A long link runs beside a robot's lower arm and keeps its wrist level. Each end screws into an eye with bearings; this is the bar between the eyes.

- Distance between bearing centres: 790 mm, adjustable in fine steps during assembly without taking the eyes off.
- Each eye's end face is 66 mm from its bearing centre. The bar enters 24 mm.
- Threads in the eyes: M20 x 1.5 at one end, M20 x 1 at the other, both right-handed.
- A lock nut 10 mm thick at each end.
- Load: 1 kN, pull and push, with every stroke.
- It moves with the arm, so keep it light.
- Hosed down, painted; 300 a year.

The eyes' faces are 790 - 132 = 658 mm apart, and 24 mm goes into each, so the bar is 706 mm long.

The load is small but pushes as well as pulls. A tube 20 mm across with a 3 mm wall has 5,970 mm⁴, and over 790 mm it buckles at about 20 kN. That is twenty times the load, with half the weight of a solid bar. The outside stays at 20 mm from end to end, so the M20 threads are cut straight into it. At the coarse thread's root about 105 mm² remain, which 1 kN loads with 10 N/mm².

The two pitches do the adjusting. A turn of the tube moves it 1.5 mm into one eye and 1 mm out of the other, so the centres change by 0.5 mm. S355 tube is turned to length with 1 mm chamfers that start the threads.

The model, in FreeCAD:

```python
"""Rear rod."""

import FreeCAD as App
import Part
from FreeCAD import Vector

LOWER_ARM = 790


def turned(profile):
    """A body of revolution about Z, from its half section (r, z)."""
    points = [Vector(r, 0, z) for r, z in profile]
    face = Part.Face(Part.makePolygon(points + points[:1]))
    return face.revolve(Vector(0, 0, 0), Vector(0, 0, 1), 360)


EYE_END = 66
ROD_D = 20
ROD_WALL = 3
ROD_IN = 24
centres = LOWER_ARM

length, r = centres - 2 * (EYE_END - ROD_IN), ROD_D / 2
rod = turned([(r - ROD_WALL, 0), (r - 1, 0), (r, 1), (r, length - 1), (r - 1, length), (r - ROD_WALL, length)])

result = rod
Part.show(result)
```
